A small mechanical bird stands on a post, and a sliding toothed rod turns it from side to side. This part passes the rod's motion to the post. Datum: the post's axis.

- The rod is 2 mm in diameter, with its axis 2.59 mm away. Its rack has module 0.3 and a 20° pressure angle.
- A stroke of 3.77 mm must turn the bird through 120°.
- The post's seat is 2.12 mm in diameter with a flat 0.85 mm from the axis. The bird's heading must stay true to the rod, so the part may not slip or go on at another angle.
- It sits in a slot 5 mm long and 1.7 mm high, and is put in from the side before the post.
- The rod pushes with 0.7 N at most, slowly, a few times a song.

The works need one each, 120 a year.

The stroke settles the number of teeth. 3.77 mm for 120° means a rolling radius of 1.8 mm, which at module 0.3 is 12 teeth.

So few teeth would be undercut at the root by a normal cutter. Moving the profile out by 0.3 modules just avoids that, and the post's distance from the rod allows for it. The tips are shortened to 0.8 modules above the shifted line, for an outside diameter of 4.26 mm, which passes into the 5 mm slot. The face is 1.6 mm wide and leaves 0.1 mm of play in the height.

The blank is turned from brass, which runs well on a steel rack, and the teeth are hobbed. The bore is broached to 2.1 mm with a flat at 0.85 mm: it presses onto the post by 0.02 mm, and the flat fixes the angle. Between bore and tooth root 0.46 mm remains, ample for 0.7 N x 1.8 mm = 1.3 N mm.

CAD program (build123d, mm):

```python
"""Turn pinion."""

import math
from build123d import *

MODULE = 0.3
BACKLASH = 0.04
TURN_TEETH = 12
TURN_SHIFT = 0.3
TURN_FACE = 1.6
POST_SEAT_D = 2.1
POST_FLAT = 0.85
UP = (0, 0, 1)


def polar(r, angle, about=(0, 0)):
    return about[0] + r * math.cos(math.radians(angle)), about[1] + r * math.sin(math.radians(angle))


def outline(points):
    """A face through the points; a third figure is the radius of the arc that leads to a point (positive: clockwise)."""
    with BuildLine() as rim:
        for a, b in zip(points, [*points[1:], points[0]]):
            RadiusArc(a[:2], b[:2], b[2]) if len(b) > 2 else Line(a[:2], b[:2])
    face = Face(rim.wire())
    return face if face.normal_at().Z > 0 else -face


def toothed(module, teeth, shift=0.0, tip=1.0, backlash=BACKLASH, pressure=20.0):
    """An involute wheel's face, with a tooth on +x; tip is the addendum in modules."""
    pitch, slope = module * teeth / 2, math.radians(pressure)
    base, top, root = pitch * math.cos(slope), pitch + module * (tip + shift), pitch - module * (1.25 - shift)
    involute = lambda a: math.tan(a) - a
    half = lambda r: math.degrees((module * (math.pi / 2 + 2 * shift * math.tan(slope)) - backlash) / (2 * pitch) + involute(slope) - involute(math.acos(min(base / r, 1))))
    flank, edges = (root, (root + top) / 2, top), []
    for k in range(teeth):
        a, step = 360 * k / teeth, 360 / teeth
        for arc in ([(r, a - half(r)) for r in flank], [(top, a + s * half(top)) for s in (-1, 0, 1)], [(r, a + half(r)) for r in flank[::-1]], [(root, a + half(root)), (root, a + step / 2), (root, a + step - half(root))]):
            edges.append(Edge.make_three_point_arc(*[polar(*p) for p in arc]))
    return Face(Wire(edges))


def gear(module, teeth, z, shift=0.0, tip=1.0):
    """Involute teeth between two heights, with the diameters of their tips and of the shifted circle, which touches the rack's reference line. The circle that rolls on the rack is module x teeth."""
    return {"module": module, "teeth": teeth, "z": z, "shift": shift, "tip": tip, "d": module * (teeth + 2 * (tip + shift)), "rolls": module * (teeth + 2 * shift)}


def stepped(start, *steps, edge=0.1):
    """A turned contour as (radius, z): steps of (diameter, z where it ends), both ends chamfered."""
    points, z = [], start
    for d, end in steps:
        points, z = [*points, (d / 2, z), (d / 2, end)], end
    (r0, z0), (r1, z1) = points[0], points[-1]
    return [(r0 - edge, z0), (r0, z0 + edge), *points[1:-1], (r1, z1 - edge), (r1 - edge, z1)]


def lathe(contour, mode=Mode.ADD):
    revolve(Plane.XZ * outline([(0, contour[0][1]), *contour, (0, contour[-1][1])]), Axis.Z, mode=mode)


def hob(g):
    """Cuts that gear's teeth."""
    rim = Face(Wire([Edge.make_circle(g["d"] / 2 + 1)])) - toothed(g["module"], g["teeth"], g["shift"], g["tip"] + 0.08)
    extrude(Pos(0, 0, g["z"][0]) * rim.face(), g["z"][1] - g["z"][0], dir=UP, mode=Mode.SUBTRACT)


def disc(d, at=(0, 0)):
    return Pos(*at) * Face(Wire([Edge.make_circle(d / 2)]))


def oblong(x, y):
    return outline([(x[0], y[0]), (x[1], y[0]), (x[1], y[1]), (x[0], y[1])])


def flatted(d, to_flat, *bearings):
    """A circle with a flat toward each of those bearings."""
    return disc(d).cut(*(Rot(0, 0, a) * oblong((to_flat, d), (-d, d)) for a in bearings)).face()


TURN_PINION = gear(MODULE, TURN_TEETH, (0, TURN_FACE), TURN_SHIFT, 0.8)
TURN_BLANK = stepped(0, (TURN_PINION["d"], TURN_FACE))


def post_seat():
    return flatted(POST_SEAT_D, POST_FLAT, 0)


with BuildPart() as pinion:
    lathe(TURN_BLANK)
    hob(TURN_PINION)
    extrude(post_seat(), TURN_FACE, dir=UP, mode=Mode.SUBTRACT)

result = pinion.part
```
